The middle of a micro servo's case, 23.2 by 12 outside, meets a top case at z 15.6 and a cover at z 5.6 (mm; z from the base, x from mid-length). It holds a fixed 1.2 pin at x -0.6 from z 14.6 up, guides a turning 1.48 axle at x 5.7 under 23 N sideways, and supports a gear on each: at z 17.3 on the axle, with a 50 N push, and at z 16.2 on the pin, with a 10.2 wheel up to z 16.9. Below hang a motor at x -6.4 from z 15.3 (10 round, 8 over flats along x, 4.0 front boss) and a sensor round the axle from z 14.9 (8.6 round, 7 over flats along y, 3.1 bore, hooks at y ±4.4); it also presses on a board at z 3.0, passes 1 mm screws at x ±10.4, y ±4.8, and backs three 1.1 lead cores at x 10.6; 100,000 a year.

So many seats in one small part, 100,000 times a year, call for moulding; glass-filled nylon is stiff and can serve as the bearing. A 0.8 mm deck carries both axes and stands 0.5 mm above the seam, so that it also centres the top case. The axle runs in a boss 3.3 mm long, which brings 23 N down to about 5 MPa. Its top takes the push, and one side is hollowed to clear the wheel. The pin sits 0.015 mm tight in a blind seat.

Under the deck, a 4.0 mm hole centres the motor, and a cross wall and two ribs flank its flats; glue holds it up. The sensor's hooks pass through two windows, and four crush ribs, each 0.04 mm into its flats, stop it turning. Four longer ribs run past the lower seam to centre the cover across its width, and end on the board; lengthwise only the screws place the cover. A tongue at the output end backs the lead.

CAD program (CadQuery, mm):

```python
"""Middle case."""

import math
import cadquery as cq

LENGTH, WIDTH, HEIGHT = 23.2, 12, 25.5
CORNER_R = 0.4
SEAM_BREAK = 0.08
WALL, DRAFT, INSIDE_R, FLOOR_R = 0.8, 0.5, 0.25, 0.15
LEAN = math.tan(math.radians(DRAFT))
LOWER_SEAM, UPPER_SEAM = 5.6, 15.6
OUTPUT_X, CENTRES = 5.7, 6.3
PIN_X = OUTPUT_X - CENTRES
SCREW_X = 10.4
SCREW_Y = 4.8
SCREW_CLEAR = 1.05
POST_R = 1.1
SCREWS = [(sx * SCREW_X, sy * SCREW_Y) for sx in (1, -1) for sy in (1, -1)]
DECK_Z, DECK_TOP, SPIGOT_PLAY = 15.3, 16.1, 0.05
PIN_D = 1.2
PIN_Z = 14.6
PIN_GRIP = 0.015
PIN_SPARE = 0.2
PIN_BOSS_D, THRUST_D, THRUST_H = 2.8, 2.6, 0.1
POT_Z, BRIDGE_W, AXLE_BOSS_D, AXLE_BOSS_Z = 14.9, 5.2, 3.1, 14  # the boss is the output's lower bearing, and bears a push on the horn
CROSS_WALL_Z, POCKET_PLAY = 9.5, 0.1
RIB_W, RIB_Y, RIB_X, CRUSH = 1, 4.3, 7.5, 0.04  # ribs are drawn by CRUSH into what they grip
POT_RIB_Z, POT_RIB_LEAD = 12.4, 0.3
SLOT_W = 4
SLOT_Z = 2.1
TONGUE_PLAY = 0.05
FOOT = (UPPER_SEAM - LOWER_SEAM) * LEAN  # what the draft takes off each side at the lower seam
TONGUE_X = LENGTH / 2 - FOOT - SEAM_BREAK - WALL  # its inner face
MESHES = [(0.2, 8, 50), (0.3, 9, 33), (0.3, 9, 33), (0.3, 9, 33)]
SHIFT = 0.5
TIP_CUT = 0.1
END_PLAY, GEAR_PLAY, WHEEL_GAP = 0.05, 0.08, 0.4  # each gear has GEAR_PLAY over it; wheels that overlap stand WHEEL_GAP apart
LEAD_IN = 0.1
STAKE_T = 0.1
WHEEL_T = {1: 0.6, 2: 0.8, 3: 1.3}
GEAR_Z = {n: DECK_TOP + THRUST_H + STAKE_T + sum(WHEEL_T[k] + WHEEL_GAP for k in range(1, n)) + GEAR_PLAY * (n > 2) for n in (1, 2, 3, 4)}
AXLE_BORE = 1.5
MOTOR_X = PIN_X - MESHES[0][0] * (MESHES[0][1] + MESHES[0][2]) / 2
MOTOR_D = 10
MOTOR_FLATS = 8
MOTOR_NOSE_D = 4
CROSS_WALL_X = MOTOR_X + MOTOR_FLATS / 2 + POCKET_PLAY
POT_FLATS = 7
HOOK_Y = 4.4
HOOK_T = 0.5
HOOK_W = 2
HOOK_PLAY = 0.05
BOARD_T = 0.8
BOARD_Z = 2.2
BOARD_TOP = BOARD_Z + BOARD_T
BOARD_RIBS = (CROSS_WALL_X + WALL, RIB_X)
LOW = (True, True, False)


def level(z):
    return cq.Workplane("XY", origin=(0, 0, z))


def tip_diameter(module, teeth, shift):
    return module * (teeth + 2 + 2 * shift - 2 * TIP_CUT * (shift > 0))


def case_outline():
    return cq.Sketch().rect(LENGTH, WIDTH).vertices().fillet(CORNER_R)


def room_outline(inset=0.0, post=POST_R):
    """The inside of the case between its walls and screw posts."""
    reach = 3
    blocks = [(x + math.copysign(reach - post, x), y + math.copysign(reach - post, y)) for x, y in SCREWS]
    post_corners = cq.selectors.BoxSelector((-SCREW_X, -SCREW_Y, -1), (SCREW_X, SCREW_Y, 1))
    return (
        cq.Sketch()
        .rect(LENGTH - 2 * (WALL + inset), WIDTH - 2 * (WALL + inset))
        .push(blocks)
        .rect(2 * reach, 2 * reach, mode="s")
        .reset()
        .vertices(-post_corners)
        .fillet(INSIDE_R)
        .reset()
        .vertices(post_corners)
        .fillet(POST_R)
        .reset()
    )


def drafted(d, z0, z1, x=0.0, y=0.0, angle=DRAFT):
    """A round boss or hole, d across at z0, that narrows toward z1."""
    height = abs(z1 - z0)
    cone = cq.Solid.makeCone(
        d / 2,
        d / 2 - height * math.tan(math.radians(angle)),
        height,
        cq.Vector(x, y, z0),
        cq.Vector(0, 0, math.copysign(1, z1 - z0)),
    )
    return cq.Workplane(obj=cone)


def tapered(outline, z0, z1):
    """The outline, true to size at z0, extruded to z1 with draft."""
    return level(z0).placeSketch(outline).extrude(z1 - z0, taper=DRAFT)


def deck_spigot():
    """The raised deck that centres the top case, with the thrust land of gear 1 and the boss that gear 2 stands on."""
    wheel_d = tip_diameter(MESHES[0][0], MESHES[0][2], -SHIFT)
    # hollowed on one side to clear wheel 1
    boss = drafted(AXLE_BOSS_D, DECK_TOP, GEAR_Z[2], OUTPUT_X).cut(
        drafted(wheel_d + 3 * LEAD_IN, GEAR_Z[2], DECK_TOP, PIN_X)
    )
    return (
        tapered(room_outline(SPIGOT_PLAY, POST_R + SPIGOT_PLAY), UPPER_SEAM, DECK_TOP)
        .faces(">Z")
        .edges()
        .chamfer(2 * LEAD_IN)
        .union(drafted(THRUST_D, DECK_TOP, DECK_TOP + THRUST_H, PIN_X, angle=30))
        .union(boss)
    )


def deck_bore(x, d, bottom, top, lead):
    """A bore through the deck, with its lead-in."""
    bore = level(bottom).center(x, 0).circle(d / 2).extrude(top - bottom)
    return bore.union(drafted(d + lead, top, top - lead, x, angle=30))


def side_ribs():
    """They run on past the lower seam, where they centre the bottom cover across its width, and end on the board."""
    inset = WALL + SPIGOT_PLAY
    inside_cover = tapered(cq.Sketch().rect(LENGTH - 2 * inset, WIDTH - 2 * inset), LOWER_SEAM, 0)
    free = level(LOWER_SEAM).box(LENGTH, WIDTH, HEIGHT, centered=LOW).union(inside_cover)
    # the plan of the four ribs that the board is clamped by
    plan = (
        cq.Sketch()
        .push([(x, side * (RIB_Y + (WIDTH - WALL) / 2) / 2) for x in BOARD_RIBS for side in (1, -1)])
        .rect(RIB_W, (WIDTH - WALL) / 2 - RIB_Y)
        .reset()
    )
    return tapered(plan, DECK_Z, BOARD_TOP).intersect(free)


def pot_ribs():
    """Four round-nosed crush ribs that grip the potentiometer's flats, so that it cannot turn."""
    nose, root = POT_FLATS / 2 - CRUSH, WIDTH / 2 - WALL / 4
    return (
        level(POT_RIB_Z)
        .center(OUTPUT_X, 0)
        .rarray(2 * (RIB_X - OUTPUT_X), nose + root, 2, 2)
        .slot2D(root - nose, WALL, 90)
        .extrude(DECK_Z - POT_RIB_Z)
        .faces("<Z")
        .edges()
        .chamfer(POT_RIB_LEAD)
    )


# room in the side walls for the round of the motor
relief = drafted(MOTOR_D + 2 * (POCKET_PLAY + FOOT), LOWER_SEAM, DECK_Z, MOTOR_X).intersect(
    level(0).center(MOTOR_X, 0).box(MOTOR_FLATS / 2, WIDTH, HEIGHT, centered=LOW)
)

case = tapered(case_outline(), UPPER_SEAM, LOWER_SEAM).faces("<Z").edges().chamfer(SEAM_BREAK)
room = tapered(room_outline(FOOT), LOWER_SEAM, DECK_Z).faces(">Z").edges().fillet(FLOOR_R)
case = case.cut(room).cut(relief).union(deck_spigot())

# the motor's flats stand between a cross wall and two ribs
cross_wall_t = WALL + 2 * END_PLAY
cross_wall = cq.Sketch().push([(CROSS_WALL_X + cross_wall_t / 2, 0)]).rect(cross_wall_t, WIDTH - WALL).reset()
motor_rib_x = MOTOR_X - MOTOR_FLATS / 2 - POCKET_PLAY - WALL / 2
motor_ribs = cq.Sketch().push([(motor_rib_x, side * MOTOR_FLATS / 4) for side in (1, -1)]).rect(WALL, RIB_W).reset()
case = case.union(tapered(cross_wall, DECK_Z, CROSS_WALL_Z)).union(tapered(motor_ribs, DECK_Z, CROSS_WALL_Z))

case = case.union(side_ribs()).union(pot_ribs())
case = case.union(level(POT_Z).center(OUTPUT_X, 0).box(BRIDGE_W, WIDTH - WALL, DECK_Z - POT_Z, centered=LOW))

# the bearing's lower end centres the potentiometer
pilot = drafted(AXLE_BOSS_D, POT_Z, AXLE_BOSS_Z, OUTPUT_X).faces("<Z").edges().chamfer(2 * LEAD_IN)
case = case.union(pilot)

# the tongue closes the lead slot
tongue = cq.Sketch().push([(TONGUE_X + WALL / 2, 0)]).rect(WALL, SLOT_W - 2 * TONGUE_PLAY).reset()
case = case.union(tapered(tongue, LOWER_SEAM, SLOT_Z))
case = case.union(drafted(PIN_BOSS_D, DECK_Z, PIN_Z - PIN_SPARE - WALL, PIN_X))

# the gear pin's lower seat and the axle's bearing
case = case.cut(deck_bore(PIN_X, PIN_D - PIN_GRIP, PIN_Z - PIN_SPARE, DECK_TOP + THRUST_H, 2 * LEAD_IN))
case = case.cut(deck_bore(OUTPUT_X, AXLE_BORE, AXLE_BOSS_Z, GEAR_Z[2], LEAD_IN))

# the motor's pilot, size for size
nose_hole = (
    level(DECK_Z)
    .center(MOTOR_X, 0)
    .circle(MOTOR_NOSE_D / 2)
    .extrude(DECK_TOP - DECK_Z)
    .union(drafted(MOTOR_NOSE_D + 2 * LEAD_IN, DECK_Z, DECK_Z + 2 * LEAD_IN, MOTOR_X, angle=45))
)
case = case.cut(nose_hole)

# windows for the potentiometer's hooks
windows = (
    level(POT_Z)
    .pushPoints([(OUTPUT_X, side * (HOOK_Y + HOOK_PLAY - HOOK_T)) for side in (1, -1)])
    .rect(HOOK_W + 2 * HOOK_PLAY, 2 * HOOK_T)
    .extrude(DECK_TOP - POT_Z)
)
case = case.cut(windows)

for x, y in SCREWS:
    case = case.cut(drafted(SCREW_CLEAR + 2 * FOOT, UPPER_SEAM, LOWER_SEAM, x, y))

result = case
```
